This part anchors a passive thumb exoskeleton behind the thumb's end knuckle, and 400 are needed a year. It slides on over a gloved knuckle 23.6 mm wide and 20.6 high, then sits on a gloved bone of 26 × 20.8 mm and must stay there. Taking the knuckle's axis and the thumb's middle plane as datum, the moving tip has lugs from 12.1 to 14.6 mm out, with eyes of 4.6 mm radius; on each lug's outer face stands a fixed hub, 5.92 mm across and 2.1 long, under a screw head 7 mm across and 0.8 high. The tip's shoulders stand outside the eyes, at 97° from the tip's forward direction toward the back of the thumb and at 80° from it toward the palm. They must be stopped 7° short of straight, at 0.67 N m, and again at 80° of flexion, with no fold of glove nipped on the palm side.

A broad closed band spreads the stop's reaction over the bone. Behind the knuckle its room is 19.6 mm high, so the 20.6 mm knuckle passes with 0.5 mm of squeeze a side and then holds the collar on.

I print it in PA12 powder and ream the two cheeks in line to 6 mm. The cheeks lie outside the tip's lugs, 0.3 mm clear, and are only 2 mm thick to save width. Their bores are 1.5 mm long, of which the outer 0.15 mm is a lead-in and carries nothing. With shoulders meeting about 6.5 mm above the axis, each side takes 668 / 2 / 6.5 = 51 N, or 51 / (5.92 × 1.35) = 6.4 MPa on the hub. The hub is 0.6 mm longer than the bore, so the screw cannot clamp the cheek.

A pocket of 8.4 mm radius lets the lugs' roots swing, and its two ends are the stops. Over the knuckle the front edge is cut into a window, and on the palm side it is cut back to keep clear of the glove's folds.

CAD program (FreeCAD, mm):

```python
"""Thumb collar. Broad band with two cheeks; its front edge is the rear half of the knuckle's window. It closes under the thumb"""

import FreeCAD as App
import Part
from FreeCAD import Vector
import math

IP_FLEXION = 80
IP_ROOM = 12.1
IP_CHEEK = 6.5
IP_EYE = 4.6
IP_RELIEF = 8.4
IP_LUG = 2.5
THUMB_BEARING = 1.5
GAP = 0.3  # between printed faces that pass; also the cheek's end play, to the lug and to the screw's head
STOP_R = 0.8  # between a lug's eye and its stop shoulder
HEEL = -80  # angle of the lug's lower shoulder, which ends the flexion
BREAK = 0.15
CHEEK_BORE = 6
HEAD_D = 7
THUMB_HEAD_SINK = 0.5
SEAT_PLAY = 0.25  # round the heads in their printed seats
THUMB_CHEEK = THUMB_BEARING + THUMB_HEAD_SINK
IP_OUT = IP_ROOM + IP_LUG + GAP + THUMB_CHEEK
EDGE_R = 0.3
PLATE_BLEND, PLATE_CROWN = 4.5, 45  # a side plate runs out into the oval over this height, and is crowned with this radius
OVER = 25  # half the length of a cut right across a unit
THUMB_COLLAR_SKIN = [
    (-21, 13.8, -11.4, 11.4, 0, 2.15, 13.8, 2),
    (-13, 14, -11.2, 11.3, 0, 2.15, 14.9, 2.5),
    (-6, 14.4, -11.4, 11.3, 0, 2.3, 16.3, 5.8),
    (0, 14.6, -11.5, 11.2, 0, 2.7, IP_OUT, 6),
    (8, 14.6, -11.5, 11.2, 0, 2.7, IP_OUT, 6),
]
THUMB_COLLAR_ROOM = [  # the palm band stands in behind the knuckle and keeps the unit on
    (-22, 12.4, -10.1, 10.1, 0, 2.1),
    (-13, 12.4, -9.7, 9.9, 0, 2.05),
    (-7, 12.3, -9.7, 9.9, 0, 2.15),
    (-1, IP_ROOM, -9.9, 9.9, 0, 2.8),
    (9, IP_ROOM, -9.9, 9.9, 0, 3.4),
]
THUMB_REAR = [(-17.2, 13), (-17.8, 11.3), (-19.2, 8.4), (-17.2, 4.6), (-14.2, 1), (-13.6, -3), (-15, -6.5), (-16.5, -9.4), (-16.2, -11), (-15, -13)]
THUMB_SCALLOP = [(-6.6, 13), (-5.6, 11), (-4.1, 9.4), (-2.2, 8.3), (0, 7.5)]
THUMB_COLLAR_THROAT = [(-3, -6.3), (-6, -6.3), (-8.8, -7.6), (-10.7, -10), (-11.4, -13)]  # cut back, so that it nips no fold at full flexion
KNUCKLE_WINDOW, WINDOW_Z, WINDOW_LEAN = [(-8.6, 0), (-8.3, 2.2), (-7.3, 4.8), (-5.3, 8.2), (-1.4, 12.3)], 9.8, 0.45  # in the thumb's collar, seen from above (x, y), at that height; its wall leans back


def polar(r, angle, x=0):
    return x + r * math.cos(math.radians(angle)), r * math.sin(math.radians(angle))


def upright(point):
    """A point of the side view, in space."""
    return Vector(point[0], 0, point[1])


def spline(points):
    curve = Part.BSplineCurve()
    curve.interpolate(Points=points)
    return curve.toShape()


def extrude_both(face, way):
    return face.extrude(way).fuse(face.extrude(way * -1))


def section(x, half, z0, z1, mid, above, plate, reach, below):
    """The outline across the finger: an oval, with a flat plate raised on each side."""
    fine = []
    for k in range(241):
        t = math.pi * (k / 240 - 0.5)
        n = above if t > 0 else below
        y = half * abs(math.cos(t)) ** (2 / n)
        z = mid + (z1 - mid if t > 0 else z0 - mid) * abs(math.sin(t)) ** (2 / n)
        if plate > half:
            f = min(max((reach + PLATE_BLEND - abs(z)) / PLATE_BLEND, 0), 1)
            y += (plate - z * z / (2 * PLATE_CROWN) - y) * f * f * (3 - 2 * f) * math.tanh(2 * (plate - half))
        fine.append(Vector(x, y, z))
    run = [0]
    for a, b in zip(fine, fine[1:]):
        run.append(run[-1] + (b - a).Length)
    side = []
    for k in range(1, 16):
        s = run[-1] * k / 16
        i = max(j for j in range(240) if run[j] <= s)
        side.append(fine[i] + (fine[i + 1] - fine[i]) * ((s - run[i]) / (run[i + 1] - run[i])))
    points = [*side[7:], Vector(x, 0, z1), *(Vector(x, -p.y, p.z) for p in reversed(side)), Vector(x, 0, z0), *side[:7]]
    curve = Part.BSplineCurve()
    curve.interpolate(Points=points, PeriodicFlag=True, Parameters=[float(k) for k in range(len(points) + 1)])
    return Part.Wire([curve.toShape()])


def even(rows, count):
    """Rows at even steps, on curves that pass through the given ones and never overshoot them."""
    steps = [math.dist(a[:4], b[:4]) for a, b in zip(rows, rows[1:])]
    rates = [[(v - u) / h for u, v in zip(a, b)] for a, b, h in zip(rows, rows[1:], steps)]
    slopes = [rates[0], *([2 * p * q / (p + q) if p * q > 0 else 0 for p, q in zip(a, b)] for a, b in zip(rates, rates[1:])), rates[-1]]
    out = []
    for i in range(count):
        s, k = i * sum(steps) / (count - 1), 0
        while k < len(steps) - 1 and s > steps[k]:
            s, k = s - steps[k], k + 1
        t, h = s / steps[k], steps[k]
        out.append([(1 + 2 * t) * (1 - t) ** 2 * a + t * (1 - t) ** 2 * h * p + t * t * (3 - 2 * t) * b + t * t * (t - 1) * h * q for a, b, p, q in zip(rows[k], rows[k + 1], slopes[k], slopes[k + 1])])
    return out


def body(rows):
    """A smooth solid along x through the rows."""
    rows = [(*r, *(r[1], 2, r[5])[len(r) - 6:]) for r in rows]
    rows = even(rows, round(sum(math.dist(a[:4], b[:4]) for a, b in zip(rows, rows[1:])) / 2) + 2)
    return Part.makeLoft([section(*r) for r in rows], True, False, False, 8)


def between(rear, front):
    """All that lies between two rims, seen from the side."""
    rear, front = [upright(p) for p in rear], [upright(p) for p in front]
    outline = Part.Wire([
        spline(rear),
        Part.LineSegment(rear[-1], front[-1]).toShape(),
        spline(front),
        Part.LineSegment(front[0], rear[0]).toShape(),
    ])
    return extrude_both(Part.Face(outline), Vector(0, -OVER, 0))


def half_shell(skin, room, rear, front):
    """The near half of a segment's wall, between two rounded rims."""
    wall = body(skin).cut(body(room)).common(between(rear, front))
    rims = [e for f in wall.Faces if isinstance(f.Surface, Part.SurfaceOfExtrusion) for e in f.Edges]
    edges = [e for f in wall.Faces if isinstance(f.Surface, Part.BSplineSurface) for e in f.Edges if any(e.isSame(r) for r in rims)]
    wall = wall.makeFillet(EDGE_R, edges)
    return wall.common(Part.makeBox(2 * OVER, OVER, 2 * OVER, Vector(-OVER, -OVER, -OVER)))


def rounding(arc, angle, r, turn):
    """Points on the round between a shoulder and an arc about the hinge: on the shoulder, midway, on the arc. A negative r lies inside the arc."""
    d = arc + r
    lean = angle + turn * math.degrees(math.asin(r / d))
    centre = upright(polar(d, lean))
    a = upright(polar(math.sqrt(d * d - r * r), angle))
    b = upright(polar(arc, lean))
    return a, centre + (a + b - centre * 2).normalize() * abs(r), b


def cheek_pockets(room, lug, bearing, relief, eye, flexion):
    """What a hinge takes out of the near half of the segment that carries the cheeks; the lugs come from +x."""
    inner = room + lug + GAP
    # room for the lugs; the sector's two ends are the stop shoulders
    start, end = HEEL - flexion, 90
    middle = (start + end) / 2
    start_out = rounding(relief, start, GAP - STOP_R, -1)
    start_in = rounding(eye + GAP, start, BREAK, -1)
    end_in = rounding(eye + GAP, end, STOP_R - GAP, 1)
    end_out = rounding(relief, end, GAP - STOP_R, 1)
    swing = [
        Part.Arc(end_out[2], upright(polar(relief, middle)), start_out[2]),
        Part.Arc(*start_out),
        Part.LineSegment(start_out[0], start_in[0]),
        Part.Arc(*start_in),
        Part.Arc(start_in[2], upright(polar(eye + GAP, middle + 180)), end_in[2]),
        Part.Arc(*end_in),
        Part.LineSegment(end_in[0], end_out[0]),
        Part.Arc(*end_out),
    ]
    pockets = Part.Face(Part.Wire([c.toShape() for c in swing])).extrude(Vector(0, -inner, 0))
    pockets = pockets.makeFillet(GAP, [e for e in pockets.Edges if abs(e.CenterOfMass.y + inner) < 1e-4])
    # bearing on the joint element, with its lead-in, and the seat of the screw's head
    seat, r = inner + bearing, CHEEK_BORE / 2
    out = Vector(0, -1, 0)
    return pockets.multiFuse([
        Part.makeCylinder(r, bearing - BREAK, Vector(0, -inner, 0), out),
        Part.makeCone(r, r + BREAK, BREAK, Vector(0, BREAK - seat, 0), out),
        Part.makeCylinder(HEAD_D / 2 + SEAT_PLAY, OVER - seat, Vector(0, -seat, 0), out),
    ])


def round_end(x, r, start, end, steps=8):
    return [polar(r, start + (end - start) * k / steps, x) for k in range(steps + 1)]


collar = half_shell(THUMB_COLLAR_SKIN, THUMB_COLLAR_ROOM, THUMB_REAR, THUMB_SCALLOP + round_end(0, IP_CHEEK, 60, -90, 7) + THUMB_COLLAR_THROAT)

edge = [Vector(x, -y, WINDOW_Z) for x, y in KNUCKLE_WINDOW[:0:-1]] + [Vector(x, y, WINDOW_Z) for x, y in KNUCKLE_WINDOW]
front = Part.makePolygon([edge[-1], Vector(IP_CHEEK, edge[-1].y, WINDOW_Z), Vector(IP_CHEEK, edge[0].y, WINDOW_Z), edge[0]])
window = Part.Face(Part.Wire([spline(edge)] + front.Edges))
collar = collar.cut(extrude_both(window, Vector(-WINDOW_LEAN, 0, 1).normalize() * IP_CHEEK))

collar = collar.cut(cheek_pockets(IP_ROOM, IP_LUG, THUMB_BEARING, IP_RELIEF, IP_EYE, IP_FLEXION))
collar = collar.fuse(collar.mirror(Vector(0, 0, 0), Vector(0, 1, 0)))

result = collar
Part.show(result)
```
